This desk stand holds a handheld fan upright and props up a phone in front of it. The fan's round foot is 38.6 mm across and widens upward by 0.6° per side to a 40 mm grip; it is dropped in and lifted straight out. Filled, the fan weighs about 170 g with its centre of mass some 80 mm above the foot, and it must stay upright on a 10° slope. The phone lies on its side, is up to 75 mm wide and 10 mm thick, and leans back against the grip; its top must stay below the mist outlet, which begins 82 mm above the fan's foot. The stand may take 60 by 80 mm of desk, gets splashed, and is needed 200,000 times a year.

Tipping sets the least footprint: with the fan's foot 2.4 mm above the desk, the centre of mass is about 82 mm up, and 82 × tan 10° = 14.5 mm. A plate 53 mm wide gives 26.5 mm to the sides and the back.

The fan drops into a well 15.6 mm deep with 0.2 mm of play all round. The well has the foot's own 0.6° slope, so it guides the foot and lets go at once.

For the phone the plate runs 45 mm forward and ends in a lip 4 mm high. Between lip and well lie 21 mm. A phone 10 mm thick leans back by about 10°, and its top stays about 2 mm below the outlet.

I mould it in ABS, hollow underneath with 1.8 mm walls, so that it cools evenly and draws straight off a two-plate tool. The well's floor hangs 0.6 mm clear of the desk, so the skirt alone stands on it.

The model, in CadQuery:

```python
"""Stand. Plate with a well for the fan's foot and a lip in front."""

import math
import cadquery as cq

SHOULDER_Z = 70
DRAFT = 1
LONG_DRAFT = 0.6
NECK_R = 20
TANK_L = 67.6
STAND_W, STAND_FRONT, STAND_CORNER, STAND_T, STAND_WALL = 53, 45, 13, 6.5, 1.8
WELL_TOP, WELL_R, WELL_PLAY = 18, 21.5, 0.2
REST_W, REST_RISE, REST_T = 13.5, 4, 2.4


def slope(degrees):
    return math.tan(math.radians(degrees))


def pin(z, d, length, draft):
    """A round boss or hole that starts at d and widens by its draft."""
    cone = cq.Solid.makeCone(d / 2, d / 2 + length * slope(draft), length, cq.Vector(0, 0, z))
    return cq.Workplane(obj=cone)


def stand_plan():
    return (
        cq.Workplane("XY")
        .moveTo(-STAND_W / 2, 0)
        .lineTo(-STAND_W / 2, STAND_CORNER - STAND_FRONT)
        .tangentArcPoint((STAND_CORNER, -STAND_CORNER))
        .lineTo(STAND_W / 2 - STAND_CORNER, -STAND_FRONT)
        .tangentArcPoint((STAND_CORNER, STAND_CORNER))
        .lineTo(STAND_W / 2, 0)
        .threePointArc((0, STAND_W / 2), (-STAND_W / 2, 0))
        .close()
    )


seat, bore = SHOULDER_Z - TANK_L, NECK_R - TANK_L * slope(LONG_DRAFT) + WELL_PLAY

# hollow underside
room = (
    stand_plan()
    .offset2D(-STAND_WALL)
    .extrude(STAND_T - STAND_WALL, taper=DRAFT)
    .cut(pin(seat - STAND_WALL, 2 * (bore + STAND_WALL), STAND_T, DRAFT))
    .cut(
        cq.Workplane("XY", origin=(0, -STAND_FRONT, seat - STAND_WALL + 0.6))
        .box(1.1, STAND_FRONT, STAND_T, centered=(True, False, False))
    )
)

# lip that a phone leans behind
radius = (REST_W**2 / 4 + REST_RISE**2) / 2 / REST_RISE
rest = (
    cq.Workplane("XZ", origin=(0, -STAND_FRONT, 0))
    .center(0, STAND_T + REST_RISE - radius)
    .circle(radius)
    .extrude(-REST_T - 1)
    .intersect(
        cq.Workplane("XY", origin=(0, REST_T / 2 - STAND_FRONT, 0))
        .rect(2 * REST_W, REST_T)
        .extrude(WELL_TOP, taper=DRAFT)
    )
)
rest = rest.faces("%CYLINDER").edges("not %LINE").fillet(0.6)

stand = stand_plan().extrude(STAND_T, taper=DRAFT).faces(">Z").edges().fillet(1.2)
stand = stand.union(pin(STAND_T, 2 * WELL_R, WELL_TOP - STAND_T, -DRAFT))
stand = (
    stand.edges("%CIRCLE")
    .filter(lambda e: abs(e.radius() - WELL_R) < 0.01)
    .fillet(1)
)
stand = (
    stand.union(rest)
    .cut(room)
    .cut(pin(seat, 2 * bore, WELL_TOP, LONG_DRAFT))
)
stand = stand.faces(">Z").edges().fillet(0.6)

result = stand
```
